A swing door carries a leg exoskeleton behind a patient. Two equal beams, one above the other, join its hinge stile to the tower that holds the exoskeleton.

Take the hinge axis as the origin and x along the beam, level. The stile is a 120 mm square tube with corners of radius 9, so its flat face, at x 60, is 102 mm wide. The tower's side wall is vertical and 5 mm thick. It crosses the beam's axis at x 744, and its normal is turned 24° from that axis in plan.

At the tower end each beam takes up to 1.1 kN sideways and 350 N downward. The patient feels any give in the door as a late response of the leg drives, so stiffness counts. We need 80 a year, for a heated clinic.

At 80 a year, sawn square tube welded at both ends needs no tooling. I choose S235, 70 × 70 × 5, about 684 mm long on its axis.

The tube stands on a corner, with about 92 mm over the diagonal, which fits the stile's 102 mm flat and leaves nearly 5 mm a side for the weld. In that position its modulus is about 18,800 mm³, with the rounded corners counted. Taken as a cantilever, the sideways load gives 1,100 × 684 / 18,800 = 40 MPa and the downward load 13 MPa. The section is sized by stiffness: the end moves 1,100 × 684³ / (3 × 210,000 × 867,000) = 0.6 mm.

The stile end is cut square. Because the tube stands on a corner, the 24° wall becomes a compound cut at the other end: 17.5° across both pairs of sides. The end then meets the wall all round for the weld.

The model, in build123d:

```python
"""Door beam, drawn with its sides level and upright. In the door it is turned by +45° about x, onto a corner."""

import math
from functools import cache
from build123d import *

HINGE_AT = (-770, 595)
DOOR_ANGLE = 24
STILE = 120
BEAM = 70
TOWER_W = 180
X, Y, Z = Vector(1, 0, 0), Vector(0, 1, 0), Vector(0, 0, 1)
CUT = Mode.SUBTRACT


def both(half):
    return -half, half


def outline(corners):
    """A face through corners (p, q), or (p, q, radius) where they are rounded."""
    points, stations = [Vector(c[0], c[1]) for c in corners], []
    for k, (corner, here) in enumerate(zip(corners, points)):
        if len(corner) < 3 or not corner[2]:
            stations.append((here, None, here))
            continue
        back, on = (points[k - 1] - here).normalized(), (points[(k + 1) % len(points)] - here).normalized()
        half = math.acos(back.dot(on)) / 2
        run, rise = corner[2] / math.tan(half), corner[2] / math.sin(half) - corner[2]
        stations.append((here + back * run, here + (back + on).normalized() * rise, here + on * run))
    edges = []
    for (first, middle, last), following in zip(stations, stations[1:] + stations[:1]):
        if middle is not None:
            edges.append(Edge.make_three_point_arc(first, middle, last))
        if (following[0] - last).length > 1e-5:
            edges.append(Edge.make_line(last, following[0]))
    return Face(Wire(edges))


def rectangle(p, q, radius=0):
    return [(p[0], q[0], radius), (p[1], q[0], radius), (p[1], q[1], radius), (p[0], q[1], radius)]


def shifted(corners, by, closed=True):
    """The same line of corners, moved to its left; radii follow."""
    points, moved = [Vector(c[0], c[1]) for c in corners], []
    for k, (corner, here) in enumerate(zip(corners, points)):
        into, out = here - points[k - 1], points[(k + 1) % len(points)] - here
        if not closed and k in (0, len(points) - 1):
            into = out = out if k == 0 else into
        into, out = into.normalized(), out.normalized()
        spot = here + Z.cross(into + out) * (by / (1 + into.dot(out)))
        radius = corner[2] - by * math.copysign(1, into.cross(out).Z) if len(corner) > 2 and corner[2] else 0
        moved.append((spot.X, spot.Y, radius))
    return moved


def across(axis, level):
    return {"X": Plane.YZ.offset(level), "Y": Plane.XZ.offset(-level), "Z": Plane.XY.offset(level)}[axis]


def raised(face, axis, span, mode):
    extrude(across(axis, min(span)) * face, abs(span[1] - span[0]), dir={"X": X, "Y": Y, "Z": Z}[axis], mode=mode)


def plate(axis, corners, span, mode=Mode.ADD):
    """An outline in the other two coordinates, extruded along the axis over the span."""
    raised(outline(corners), axis, span, mode)


def box_tube(axis, p, q, wall, radius, span):
    plate(axis, rectangle(p, q, radius), span)
    plate(axis, shifted(rectangle(p, q, radius), wall), span, CUT)


def point(frame, *p):
    return (frame * Pos(*p)).position


def direction(frame, way):
    return point(frame, *way) - frame.position


BEAM_LENGTH = (-TOWER_W / 2 - HINGE_AT[0]) / math.cos(math.radians(DOOR_ANGLE))


@cache
def make_door_beam():
    with BuildPart() as piece:
        box_tube("X", both(BEAM / 2), both(BEAM / 2), 5, 8, (STILE / 2, BEAM_LENGTH + BEAM))
        split(bisect_by=Plane((BEAM_LENGTH, 0, 0), z_dir=direction(Rot(-45, 0, 0) * Rot(0, 0, -DOOR_ANGLE), X)), keep=Keep.BOTTOM)
    return piece.part


result = make_door_beam()
```
